A cart's two front casters hang on a welded box beam that swings about a lengthwise pin. You're designing its two upright side plates, 100 a year. Datum is the pin's axis; distances run sideways and up.

A hub of 105 mm diameter passes through both plates at the axis. Caster seats, 20 mm thick with their tops at +125, run from 515 to 805 on each side, and the plates stand on them. Flanges of 230 x 12 close the box above and below, and are bent or cut to suit you. The box is 250 wide over the plates. Stops on the frame are at +233, and the beam must swing 1.2° before it touches them. Each caster sweeps a radius of 245 about a swivel at 660, up to +15.

Each caster pushes up with 39.5 kN, 100 mm off its swivel in any direction.

The beam has to be shallow over the casters and deep at the pin, where the moment is greatest and a 105 mm hub must pass through. A shaped plate does that without a joint, so each web is laser-cut in one piece from 20 mm S235.

It is 1,610 long. The top edge is straight at +203; with its flange that leaves 18 mm to the stops, enough for 1.29° at the ends. Over the seats the web is 78 deep. From the knee, 450 out, the lower edge slopes down to a flat about 168 long at -75, which makes 278 mm at the hub and stays clear of the casters.

With the caster trailing outwards, the moment at the knee is 39.5 kN x 310 mm = 12.2 kN m. The two webs alone would see about 300 MPa; with both flanges it is 49. Trailing forwards or back, the caster also twists the beam, and the closed box is there for that.

The bends of the lower edge have radii of 24 and 36, which a 12 mm flange can follow. The hub's hole is 105.2, for welding on a mandrel. A laser cut through 20 mm plate is too rough and tapered for a play of 0.2, so the hole is cut at 100 and bored to size.

CAD program (build123d, mm):

```python
"""Rocker web."""

from build123d import *

SWIVEL_Y = 660
PIVOT_Z = 235
ROCKER_HUB_D = 105
ROCKER_WEB_T, ROCKER_TOP, ROCKER_LOW, ROCKER_FLAT, ROCKER_KNEE = 20, 450, 160, 90, 450  # a closed box, whose webs rise from the flat under the hub to the knee, and run level over the seats
ROCKER_FLANGE_T = 12
ROCKER_BEND = 24
ROCKER_WEB_TOP = ROCKER_TOP - ROCKER_FLANGE_T
SEAT_L = 290
SEAT_T = 20
SEAT_Z = 340
ROCKER_END = SWIVEL_Y + SEAT_L / 2
WELD_PLAY = 0.2


def mirrored(half):
    """An outline from its right half, which runs from the top to the bottom."""
    return [*half, *((-x, y) for x, y in reversed(half))]


def rounded(points, radii):
    """A polygon with the corners of the given numbers rounded."""
    with BuildSketch() as outline:
        area = sum(a[0] * b[1] - a[1] * b[0] for a, b in zip(points, [*points[1:], points[0]]))
        Polygon(*(points if area > 0 else points[::-1]), align=None)
        for number, radius in radii.items():
            fillet(outline.vertices().sort_by_distance((*points[number], 0))[0], radius)
    return outline.sketch


def rocker_underside(end):
    """The webs' lower edge, from so far on one side of the pivot to the other; x runs sideways and y up from the pin's axis."""
    level = SEAT_Z + SEAT_T - PIVOT_Z
    return mirrored([(end, level), (ROCKER_KNEE, level), (ROCKER_FLAT, ROCKER_LOW - PIVOT_Z)])


top, knee = ROCKER_WEB_TOP - PIVOT_Z, ROCKER_BEND + ROCKER_FLANGE_T
with BuildPart() as part:
    with BuildSketch():
        add(rounded([*rocker_underside(ROCKER_END), (-ROCKER_END, top), (ROCKER_END, top)], {1: knee, 2: ROCKER_BEND, 3: ROCKER_BEND, 4: knee}))
        Circle((ROCKER_HUB_D + WELD_PLAY) / 2, mode=Mode.SUBTRACT)
    extrude(amount=ROCKER_WEB_T)

result = part.part
```
